Background: cross tubes tie the left and right legs of a spraying drone together. At each joint a two-piece clamp grips both tubes; design the half that carries the screw heads.

- Datum: where the two tube axes meet; both lie in the plane z = 0. x runs up the leg.
- Leg: 25 mm tube, running through. Cross tube: 20 mm, at 75.4° from x, ending 16.6 mm from the datum. It has a 5.5 mm hole, square to the plane, 33 mm from the datum.
- The other half takes two 3.5 mm tapping screws, at x 25.9, y 20 and at x −15.5, y 20. Tightening must grip the tubes before the halves meet.
- On a 2.5 g landing the cross tube pulls with 300 N, shared by both halves.
- Outdoors, wet, knocked by stones and crops. 2,000 a year.

Two tubes meeting at 75.4° need a saddle that would take long to mill. At 2,000 a year I mould it in glass-filled nylon, which neither rusts nor dents.

The walls are 3 mm. They cover 66 mm of the leg and reach 46 mm from the datum along the cross tube. A flat web fills the corners between them and carries the two screw bosses. The half stops 0.4 mm short of the parting plane, so the screws squeeze the tubes and not the plastic faces.

Friction alone might let the cross tube slip out. A peg, about 5 mm thick, therefore stands 2.5 mm into the tube's hole. Its half of the pull is 150 N on 18 mm², or 8 MPa in shear.

The mould opens square to the parting plane. The bosses and the peg taper that way, the ends lean by 3°, and the 4 mm screw holes taper slightly, so no slides are needed.

The model, in CadQuery:

```python
"""Tee cap."""

from math import cos, degrees, radians, sin, tan
import cadquery as cq


def polar(radius, angle):
    return cq.Vector(radius * cos(radians(angle)), radius * sin(radians(angle)), 0)


RAIL_Y = 168
SKID_D = 25
SKID_Y = 282
SKID_TOP = 461
FOOT_D = 46
SKID_Z = FOOT_D / 2
SKID_HALF = [(286, 400), (431, 152), (389, SKID_Z), (215, SKID_Z), (138, 120)]
LEG_X, LEG_Z = SKID_HALF[0]
BRACE_D = 20
TEE_WALL = 3
TEE_L = 66
TEE_BRANCH = 46
TEE_GAP = 0.4
TEE_PEG, TEE_PEG_D = 33, 5  # a peg in each half stands in the cross tube, so far from the leg


def skid_points():
    """Corners of the left hoop's centre line; below the stubs it lies in one leaning plane."""
    half = [cq.Vector(LEG_X, RAIL_Y, SKID_TOP)] + [
        cq.Vector(x, SKID_Y - (z - SKID_Z) * (SKID_Y - RAIL_Y) / (LEG_Z - SKID_Z), z) for x, z in SKID_HALF
    ]
    return half + [cq.Vector(-p.x, p.y, p.z) for p in half[::-1]]


LEG_WAY = (skid_points()[1] - skid_points()[2]).normalized()
TEE_ANGLE = degrees(LEG_WAY.getAngle(cq.Vector(0, -1, 0)))
TEE_SCREWS = [
    polar(20 / sin(radians(a / 2)), start + a / 2)
    for start, a in ((0, TEE_ANGLE), (TEE_ANGLE, 180 - TEE_ANGLE))
]


def tee_tubes(grow, longer=0):
    branch = (
        cq.Workplane(cq.Plane(origin=(0, 0, 0), xDir=(0, 0, 1), normal=polar(1, TEE_ANGLE)))
        .circle(BRACE_D / 2 + grow)
        .extrude(TEE_BRANCH + longer)
    )
    return (
        cq.Workplane("YZ")
        .circle(SKID_D / 2 + grow)
        .extrude(TEE_L / 2 + longer, both=True)
        .union(branch)
    )


def tee_form(side):
    """Outside of one half of the clamp: x up the leg, the branch toward +y, parted at z = 0."""
    tip = polar(TEE_BRANCH - 1, TEE_ANGLE)
    corners = [(TEE_L / 2 - 1, 0), (TEE_L / 2 - 1, 24), (tip.x, tip.y), (-22, 27), (1 - TEE_L / 2, 0)]
    web = (
        cq.Sketch()
        .polygon(corners + corners[:1])
        .vertices(cq.selectors.NearestToPointSelector((*corners[1], 0)))
        .fillet(4)
        .reset()
        .vertices(cq.selectors.NearestToPointSelector((*corners[3], 0)))
        .fillet(6)
        .reset()
    )
    form = tee_tubes(TEE_WALL).union(
        cq.Workplane("XY").placeSketch(web).extrude(TEE_WALL + TEE_GAP, both=True, taper=1)
    )
    for at in TEE_SCREWS:
        form = form.union(
            cq.Workplane(obj=cq.Solid.makeCone(4.2, 4, 5 if side > 0 else 12, at, cq.Vector(0, 0, side)))
        )
    for end in (cq.Vector(TEE_L / 2, 0, 0), cq.Vector(-TEE_L / 2, 0, 0), polar(TEE_BRANCH, TEE_ANGLE)):
        way = end.normalized() + cq.Vector(0, 0, side * tan(radians(3)))
        form = form.cut(cq.Workplane(cq.Plane(origin=end, normal=way)).rect(200, 200).extrude(50))
    return form.cut(
        cq.Workplane("XY", origin=(0, 0, side * TEE_GAP)).rect(200, 200).extrude(-side * 50)
    )


side = 1

part = tee_form(side).cut(tee_tubes(0, 2))
for at in TEE_SCREWS:
    r1, r2 = (2.1, 1.9) if side > 0 else (1.3, 1.6)
    part = part.cut(
        cq.Workplane(obj=cq.Solid.makeCone(r1, r2, 25, at - cq.Vector(0, 0, 12.5), cq.Vector(0, 0, 1)))
    )
peg = cq.Solid.makeCone(
    TEE_PEG_D / 2 - 0.1,
    TEE_PEG_D / 2 + 0.1,
    3,
    polar(TEE_PEG, TEE_ANGLE) + cq.Vector(0, 0, side * (BRACE_D / 2 - 2.5)),
    cq.Vector(0, 0, side),
)

result = part.union(cq.Workplane(obj=peg))
```
